A robot gripper needs a light piston, 600 a year. Heights count from the bottom cover's face, on which it lands.
- Cylinder: 125 mm bore, roof at 42, stroke 23 mm, up to 6.5 bar on either side. Seal: O-ring 117 × 3.5 mm. A PTFE strip, 5.8 × 1.5 mm but sold 0.05 mm thinner, guides it; metal must not touch the bore.
- The cover has a recess 121 mm across and 9 deep.
- Rod: 30 mm, its end at 11 with the piston down, held by an M12 screw from below with a 20 mm sealing washer. A 4 × 6 mm pin, 10 mm from the axis at 90°, stops it turning.
- Six nested pairs of springs, 36.5 mm across, on radius 39, every 60° from 17°. Their upper ends are at 58.5; with the piston down they are 64.5 long. Each pair pushes with up to 590 N.
- An 8 × 5 mm magnet trips switches outside the bore at 47°.

The roof at 42 mm and the 23 mm stroke leave 19 mm for the body. The springs must reach down to −6, so a 119 mm skirt goes 8.5 mm into the cover's recess. That gives pockets 25 mm deep with 2.5 mm of floor.

Six 37.5 mm pockets on radius 39 leave webs of 1.5 mm between them and 1.7 mm behind the ring groove. These are thin, but milling the pockets from solid 7075-T6 bar leaves them sound, and the piece stays light. It is turned, drilled, milled and hard anodised. The pocket floors must be milled flat: the point of a 37.5 mm drill, 6.8 mm long at 140°, would break through their 2.5 mm.

The ring groove is 118.9 mm across at its bottom, which squeezes the 3.5 mm cord by 13%, little enough for a sliding seal. The strip stands 0.05 mm off the bore and the metal 0.3 mm, so the strip touches first.

An 8 mm deep seat centres the rod before the pin enters. The screw head sits up inside the skirt, clear of the cover. The magnet has its own hole between two pockets.

The part in FreeCAD (millimetres):

```python
"""Piston. z = 0 is the shoulder that lands on the bottom cover."""

from math import cos, radians, sin

import FreeCAD as App
import Part
from FreeCAD import Vector

JAWS = (90, 210, 330)  # directions of the jaws
SIDES = (30, 150, 270)  # directions halfway between them
EDGE = 0.5  # chamfer of rims and mouths
TRAVEL = 23
ROD_D = 30
BORE_H = 42
SWITCH_ANGLE = 47
INDEX_D, INDEX_L, INDEX_OUT, INDEX_AT = 4, 6, 2.5, (0, 10)  # spring pin between rod and piston
PISTON_D, PISTON_H, SKIRT_D, SKIRT_H = 124.4, BORE_H - TRAVEL, 119, 8.5
PISTON_GROOVE_D, PISTON_GROOVE_W, PISTON_GROOVE_Z = 118.9, 5, 11
BAND_GROOVE_D, BAND_GROOVE_W, BAND_Z = 122, 6, 3  # for the guide band
ROD_SEAT, BOLT_HOLE_D, BOLT_SEAT_D, BOLT_SEAT_Z = 8, 12.5, 21, 5.5
MAGNET_HOLE_D = 8.2
MAGNET_DEPTH = 9
MAGNET_R = 53.5
POCKET_D, POCKET_R, POCKET_END = 37.5, 39, 2.5  # pockets in piston and roof, and the metal behind them
POCKET_FLOOR_Z = POCKET_END - SKIRT_H


def around(radius, angles, offsets=(0,)):
    """Points at a radius in each direction, set off sideways."""
    return [(radius * cos(a) - t * sin(a), radius * sin(a) + t * cos(a)) for a in map(radians, angles) for t in offsets]


def cylinder(diameter, bottom, top, at=(0, 0)):
    """Upright cylinder between two heights."""
    return Part.makeCylinder(diameter / 2, top - bottom, Vector(*at, bottom))


def groove(diameter, width, bottom):
    """Ring that cuts a groove down to a diameter."""
    top = bottom + width
    return cylinder(diameter + 2 * width, bottom, top).cut(cylinder(diameter, bottom, top))


POCKETS = around(POCKET_R, [SWITCH_ANGLE + a for a in JAWS + SIDES])
MAGNET_AT = around(MAGNET_R, [SWITCH_ANGLE])[0]  # between two pockets, in the direction of the switches

skirt = cylinder(SKIRT_D, -SKIRT_H, 0)
grooves = [
    groove(PISTON_GROOVE_D, PISTON_GROOVE_W, PISTON_GROOVE_Z),
    groove(BAND_GROOVE_D, BAND_GROOVE_W, BAND_Z),
]
rod_seat = cylinder(ROD_D, PISTON_H - ROD_SEAT, PISTON_H)
bolt_hole = cylinder(BOLT_HOLE_D, -SKIRT_H, PISTON_H)
bolt_seat = cylinder(BOLT_SEAT_D, -SKIRT_H, BOLT_SEAT_Z)
index_top = PISTON_H - ROD_SEAT
index_hole = cylinder(INDEX_D, index_top - (INDEX_L - INDEX_OUT), index_top, INDEX_AT)
magnet_hole = cylinder(MAGNET_HOLE_D, PISTON_H - MAGNET_DEPTH, PISTON_H, MAGNET_AT)

piston = cylinder(PISTON_D, 0, PISTON_H).fuse(skirt).removeSplitter()
rims = [e for e in piston.Edges if min(abs(e.CenterOfMass.z - z) for z in (-SKIRT_H, PISTON_H)) < 1e-3]
piston = piston.makeChamfer(EDGE, rims)

for tool in grooves + [rod_seat, bolt_hole, bolt_seat, index_hole, magnet_hole]:
    piston = piston.cut(tool)
for at in POCKETS:
    mouth = Part.makeCone(POCKET_D / 2, POCKET_D / 2 + EDGE, EDGE, Vector(*at, PISTON_H - EDGE))
    piston = piston.cut(cylinder(POCKET_D, POCKET_FLOOR_Z, PISTON_H, at)).cut(mouth)

result = piston.removeSplitter()
Part.show(result)
```
